This conductor brings the low-speed supply from a car's plug to the brush gear of a wiper motor, through the 2 mm roof of the plastic cover in which it is embedded. At the plug it must end as a blade, 2.8 × 0.8 mm. Measured from that blade's tip, the brush gear's socket lies 52 mm further in and 15.6 mm to one side; it faces the roof and takes the same size of blade, whose tip must reach 14.5 mm below the roof's inner face. Similar conductors run alongside at 5 mm pitch. The motor draws 2 to 5 A, and 25 A for a short time when stalled. Both contacts see damp and vibration. 200,000 a year.

Both ends must be blades of 2.8 × 0.8 mm, so one strip of that section can do the whole job with no joint. I stamp it from 0.8 mm brass C260, which conducts well and is stiff enough to plug in, and tin it against corrosion at the contacts.

The blank is an L: 52 mm to the plug's tip and 15.6 mm across to the socket. There it turns down by 90° round an inside radius of 0.8 mm, equal to its thickness, and reaches 14.5 mm below the roof's inner face. Both tips are tapered over 1.5 mm to find their sockets.

At 2.8 mm width the strip leaves 2.2 mm of plastic to its neighbours. Its section is 2.24 mm² and its length about 82 mm, or roughly 2.3 mΩ. A 25 A stall then loses about 0.06 V and makes 1.4 W, which the breaker's short delay allows.

The part in OpenSCAD (millimetres):

```openscad
/*
Low terminal.

The origin lies on the roof's inner face, where the centre lines of the track's two legs cross;
the tip of the plug's blade is at y = -52, and z points up into the roof.
*/

$fn = 96;
eps = 0.01;

tongue_y = -18.1;
worm_module = 1;
teeth = 56;
worm_pitch_d = 12;
lead_angle = asin(worm_module / worm_pitch_d);
lead = PI * worm_module / cos(lead_angle);
wheel_r = teeth * lead / (2 * PI);
worm_y = -wheel_r - worm_pitch_d / 2;
cover_top = 51.5;
cover_wall = 2;
// 2.8 mm flat blades at both ends
terminal_w = 2.8;
terminal_t = 0.8;
terminal_tip = -42.5;
terminal_pitch = 5;
blade_z = 35;
finger_root = -18.7;
finger_offsets = [19.5, 14.5];
lap_at = 2.5;
ceiling = cover_top - cover_wall;
blade_y = worm_y + tongue_y;
terminal_ys = [for (i = [0:3]) worm_y + terminal_pitch * (1.5 - i)];  // park, ground, low speed, high speed
terminal_xs = concat(
    [finger_root + lap_at],
    [for (i = [0:2]) finger_offsets[1] - terminal_pitch * i]
);  // where each turns off

n = 2;

r = terminal_w / 2;
tip = terminal_tip - terminal_xs[n];
bend_x = terminal_ys[n] - blade_y - 1.5 * terminal_t;
end = blade_z - ceiling;

// Points of an arc from angle a to angle b
function arc(centre, radius, a, b, steps = $fn / 4) =
    [for (i = [0:steps]) centre + radius * [cos(a + (b - a) * i / steps), sin(a + (b - a) * i / steps)]];

// A track of the lead frame: along -y to the plug, and along x to the brush card
module track() {
    linear_extrude(terminal_t)
        polygon(concat(
            arc([terminal_t - r, r - terminal_t], terminal_t, 90, 180),
            [[-r, tip + 1.5], [0.6 - r, tip], [r - 0.6, tip], [r, tip + 1.5]],
            arc([r + terminal_t, -r - terminal_t], terminal_t, 180, 90),
            [[bend_x, -r], [bend_x, r]]
        ));
}

// The bend down to the brush card, lapping into the track and the blade by eps
module bend() {
    translate([bend_x, 0, 0])
        rotate([90, 0, 0])
            linear_extrude(terminal_w, center = true)
                polygon(concat(
                    [[-eps, terminal_t]],
                    arc([0, -terminal_t], 2 * terminal_t, 90, 0),
                    [[2 * terminal_t, -terminal_t - eps], [terminal_t, -terminal_t - eps]],
                    arc([0, -terminal_t], terminal_t, 0, 90),
                    [[-eps, 0]]
                ));
}

// The blade below the bend
module blade() {
    translate([bend_x + terminal_t, 0, 0])
        rotate([90, 0, 90])
            linear_extrude(terminal_t)
                polygon([
                    [-r, -terminal_t], [-r, end + 1.5], [0.6 - r, end],
                    [r - 0.6, end], [r, end + 1.5], [r, -terminal_t],
                ]);
}

union() {
    track();
    bend();
    blade();
}
```
